- This part holds three trial lenses (Ø38, rims up to 2.8 mm, 10 g each) before the eye on the examiner's left and turns them together through 360°.
- Datum: lens axis; z = 0 is the frame's front face, positive toward the examiner.
- Frame seat: Ø41.2, floor at z = −2.3, opening Ø33.2 through it.
- Wave washer, radii 16.6 to 17.7: pushes forward with 4 N from a seat at z = −2.6, and is 0.55 high in use.
- Scale plate: z = 0 to 0.5, inner radius 19.2. It retains this part and slides in sideways with a 36.6 mm mouth. Its screw heads reach in to radius 21.5 and up to z = 1.1.
- Pinion: 9 teeth, module 0.5, 20°, shift 0.4, radial axis at z = −4, teeth from radius 18.2 to 20.8. Ratio 8:1.
- Spring clip: seat 21.8 from the axis on the nose side, two 1.2 mm screws 3.8 apart, 2.2 deep. Its fingers, at z = 4, 7.8 and 11.6, press the lenses from above, 15° toward the nose.
- Clear view: 28 mm or more.
- 30,000 a year of this hand.

The part slides on plastic and metal and carries fine teeth, so it is moulded in acetal.

Two posts take the push of the fingers: one on the nose side, one 40° below the temple side. The push points between them, so every lens bears on both. Their flat groove floors touch a 38 mm circle, and 2.9 mm of width suits the thickest rim. The nose-side post is thicker: from groove floor to clip seat is 2.8 mm, so the screws end 0.6 mm short of the floor.

A Ø41 flange with 72 face teeth runs in the seat with 0.1 mm of radial play. In front of it, a Ø36.4 neck passes the plate's mouth, under a lip that clears the plate by 0.3 mm. The posts are chamfered below to pass over the screw heads. A thin skirt covers the washer, and the bore leaves 31.6 mm clear.

The face teeth lie along the mould's draw; two jaws form the neck and grooves, and a slide forms the screw holes.

The model, in CadQuery:

```python
"""Left carrier."""

from math import acos, cos, pi, radians, tan
import cadquery as cq

FRONT_T = 3.3
DRAFT = 2
END_DRAFT = 0.6
SEAT_R = 20.6
SHAFT_Z = -4
MODULE, PRESSURE, RING_TEETH = 0.5, 20, 72
PINION_TEETH = 9
SHIFT = 0.4
PINION_D = 5.8
BACKLASH = 0.15
ROOT_PLAY = 0.15
LENS_D, LENS_T = 38, 2.8  # the rim of a trial lens, ISO 9801: across, and its greatest thickness
RING_R, CLEAR_R, RING_Z, LIP_Z, RING_EDGE_R = 20.5, 15.8, 2, 0.9, 0.3
NECK_R, NECK_Z, HUB_R, NOTCH_R = 18.2, 0.8, 17.8, 0.45
SKIRT_R, SKIRT_Z = 16.4, -2.3  # covers the wave washer
NOSE_POST, TEMPLE_POST, POST_IN, POST_OUT, POST_W, POST_TOP = 180, 320, 17, 21, 6, 13.8
CLIP_SEAT = 21.8  # the nose-side post is thicker, so that the screws stay clear of its grooves
SLOTS, SLOT_Z, SLOT_PITCH = 3, 7.8, 3.8
SLOT_PLAY, SLOT_CORNER, SLOT_FLANK = 0.1, 0.4, 5
PILOT_D = 1
POST_PILOT_L, PILOT_POINT = 2.4, 0.4  # blind, since a through hole would break into the lens grooves
RATIO = PINION_TEETH / RING_TEETH
BASE_R = MODULE * PINION_TEETH / 2 * cos(radians(PRESSURE))
TOOTH_TIPS = MODULE * (PINION_TEETH / 2 + SHIFT - 1)  # of the face gear, from the pinion's axis
CARRIER_BACK = SHAFT_Z + TOOTH_TIPS
SLOT_LEVELS = [SLOT_Z + (k - (SLOTS - 1) / 2) * SLOT_PITCH for k in range(SLOTS)]


def clip_plane(side):
    """On a carrier: the outer face of the nose-side post, with y along the clip."""
    return cq.Plane(origin=(-side * CLIP_SEAT, 0, SLOT_Z), xDir=(0, 0, side), normal=(-side, 0, 0))


def clip_holes():
    return [(x * SLOT_PITCH / 2, 0) for x in (-1, 1)]


def tooth_angle(r):
    """Half the angle that a pinion tooth spans at radius r, in radians."""
    pressure = radians(PRESSURE)
    local = acos(BASE_R / r)
    return (pi / 2 + 2 * SHIFT * tan(pressure)) / PINION_TEETH + tan(pressure) - pressure - tan(local) + local


def face_gap():
    """One gap of the face gear: at each radius, that of the rack which rolls with the pinion there."""
    sections = []
    for r in (HUB_R, (HUB_R + SEAT_R) / 2, SEAT_R):
        roll = r * RATIO
        slope = tan(acos(BASE_R / roll))
        side = [(roll * tooth_angle(roll) + BACKLASH / 2 + (roll - h) * slope, SHAFT_Z + h) for h in (TOOTH_TIPS, PINION_D / 2 + ROOT_PLAY)]
        outline = [(side[0][0], -FRONT_T), *side, *[(-y, z) for y, z in side[::-1]], (-side[0][0], -FRONT_T)]
        sections.append(cq.Wire.makePolygon([cq.Vector(r, y, z) for y, z in outline], close=True))
    notch = cq.Workplane("XY").center(RING_R, 0).circle(NOTCH_R).extrude(-FRONT_T)
    return cq.Workplane(obj=cq.Solid.makeLoft(sections)).union(notch)


def lens_post(back, way):
    """A post on the +x side of the ring. The floors of its grooves touch the rim of a lens; their draft opens toward way along y."""
    floor = LENS_D / 2 - POST_W / 2 * tan(radians(END_DRAFT))
    depth, half = floor - CLEAR_R, (LENS_T + SLOT_PLAY) / 2
    back_half = POST_W / 2 - (back - POST_IN) * tan(radians(DRAFT))
    post = (
        cq.Workplane("XY", origin=(0, 0, LIP_Z))
        .polyline([(POST_IN, -POST_W / 2), (back, -back_half), (back, back_half), (POST_IN, POST_W / 2)])
        .close()
        .extrude(POST_TOP - LIP_Z)
        .edges(">X and <Z")
        .chamfer(RING_Z - LIP_Z)  # clears the scale screws
    )
    mouth = half + depth * tan(radians(SLOT_FLANK))
    profile = (
        cq.Sketch()
        .polygon([(CLEAR_R, -mouth), (floor, -half), (floor, half), (CLEAR_R, mouth), (CLEAR_R, -mouth)])
        .vertices(">X")
        .fillet(SLOT_CORNER)
    )
    groove = (
        cq.Workplane(cq.Plane(origin=(0, -way * POST_W / 2, 0), xDir=(1, 0, 0), normal=(0, way, 0)))
        .placeSketch(profile)
        .extrude(POST_W, taper=-END_DRAFT)
    )
    for z in SLOT_LEVELS:
        post = post.cut(groove.translate((0, 0, z)))
    return post


def clip_pilots():
    return (
        cq.Workplane(clip_plane(1))
        .pushPoints(clip_holes())
        .circle(PILOT_D / 2)
        .extrude(-(POST_PILOT_L + PILOT_POINT))
        .faces(">X")
        .edges()
        .chamfer(PILOT_POINT)
    )


side = -1

gap, pilots = face_gap(), clip_pilots()
gaps = cq.Workplane("XY").polarArray(0, 0, 360, RING_TEETH).eachpoint(lambda loc: gap.val().moved(loc))

# skirt, hub, flange, groove for the scale plate and ring
section = (
    cq.Sketch()
    .polygon([(CLEAR_R, SKIRT_Z), (SKIRT_R, SKIRT_Z), (SKIRT_R, CARRIER_BACK), (RING_R, CARRIER_BACK), (RING_R, 0), (NECK_R, 0),
              (NECK_R, NECK_Z), (RING_R, LIP_Z), (RING_R, RING_Z), (CLEAR_R, RING_Z), (CLEAR_R, SKIRT_Z)])
    .vertices(">Y")
    .fillet(RING_EDGE_R)
)
carrier = (
    cq.Workplane("XZ")
    .placeSketch(section)
    .revolve(360, (0, 0, 0), (0, 1, 0))
    .cut(gaps)
    .union(lens_post(CLIP_SEAT, -1).rotate((0, 0, 0), (0, 0, 1), NOSE_POST))
    .union(lens_post(POST_OUT, 1).rotate((0, 0, 0), (0, 0, 1), TEMPLE_POST))
    .cut(pilots)
)

result = carrier if side > 0 else carrier.mirror("YZ")
```
